Each end of the hand rail on a patient board needs a holder: the rail is a 20 mm tube whose axis runs 47 mm outside the side face of the frame, level with the middle of a 40 mm high profile that has an open 8.2 mm slot for M6 slot nuts along that middle line. Lifting a machine of up to 45 kg by one side puts 110 N upward on each holder, and it is wiped with disinfectant. Fingers must pass between rail and frame, and one design has to serve both ends, so 20 are needed a year.

Twenty a year pays for no mould, so the bracket is sintered in PA12, which also allows a boss, an arm and a foot in one piece. The boss is 32 mm across and takes the rail in a blind socket 16 mm deep and 20.3 mm wide. The 0.3 mm leaves room for adhesive, and the 6 mm floor closes the tube's end.

The foot is 8 mm thick and reaches beyond the boss as an ear, where one M6 screw can be driven straight into the slot. The load twists this ear: 110 N × 47 mm = 5.2 N m, and 5,200 / (0.28 × 32 × 8²) = 9.1 MPa, which is low for nylon. The bracket is symmetrical about the slot's line, so turned half round it fits the other end. Between rail and frame 37 mm stay open. The boss's edges are rounded by 2 mm for the hand.

The model, in FreeCAD:

```python
"""Rail bracket. Stands on the frame's side at y = 0; the rail ends at x = 0."""

import math

import FreeCAD as App
import Part
from FreeCAD import Vector

SIDE_RAIL_D = 20
SIDE_RAIL_OUT = 47
BRACKET_D, BRACKET_W, BRACKET_SOCKET, BRACKET_EAR, BRACKET_T = 32, 22, 16, 16, 8
X = Vector(1, 0, 0)
Y = Vector(0, 1, 0)
CLEARANCE = {3: 3.4, 4: 4.5, 5: 5.5, 6: 6.6, 8: 9, 10: 11}


def seat(body, d, at, way, depth, lead=0.5):
    """A bored seat with its lead-in."""
    body = body.cut(Part.makeCylinder(d / 2, depth, at, way))
    return body.cut(Part.makeCone(d / 2 + lead, d / 2, lead, at, way))


def rounded(x, y, z, r):
    plate = Part.makeBox(x[1] - x[0], y[1] - y[0], z[1] - z[0], Vector(x[0], y[0], z[0]))
    corners = [e for e in plate.Edges if e.BoundBox.XLength < 0.01 and e.BoundBox.ZLength < 0.01]
    return plate.makeFillet(r, corners)


back = BRACKET_SOCKET - BRACKET_W

# Round socket and its web, as one profile across the rail
half = BRACKET_D / 2 - 5
meet = -SIDE_RAIL_OUT + math.sqrt((BRACKET_D / 2) ** 2 - half ** 2)
top = Vector(back, meet, half)
bottom = Vector(back, meet, -half)
nose = Vector(back, -SIDE_RAIL_OUT - BRACKET_D / 2, 0)
profile = Part.Wire([
    Part.Arc(top, nose, bottom).toShape(),
    Part.makeLine(bottom, Vector(back, 0, -half)),
    Part.makeLine(Vector(back, 0, -half), Vector(back, 0, half)),
    Part.makeLine(Vector(back, 0, half), top),
])
bracket = Part.Face(profile).extrude(X * BRACKET_W)
bracket = bracket.makeFillet(2, [e for e in bracket.Edges if isinstance(e.Curve, Part.Circle)])

# Foot plate with the screw ear
plate = rounded(
    (back - BRACKET_EAR - 2, BRACKET_SOCKET + 2),
    (-BRACKET_T, 0),
    (-BRACKET_D / 2, BRACKET_D / 2),
    6,
)
bracket = bracket.fuse(plate).removeSplitter()

bracket = seat(bracket, SIDE_RAIL_D + 0.3, Vector(BRACKET_SOCKET, -SIDE_RAIL_OUT, 0), X * -1, BRACKET_SOCKET)
bracket = bracket.cut(Part.makeCylinder(CLEARANCE[6] / 2, BRACKET_T, Vector(back - BRACKET_EAR / 2, 0, 0), Y * -1))

result = bracket
Part.show(result)
```
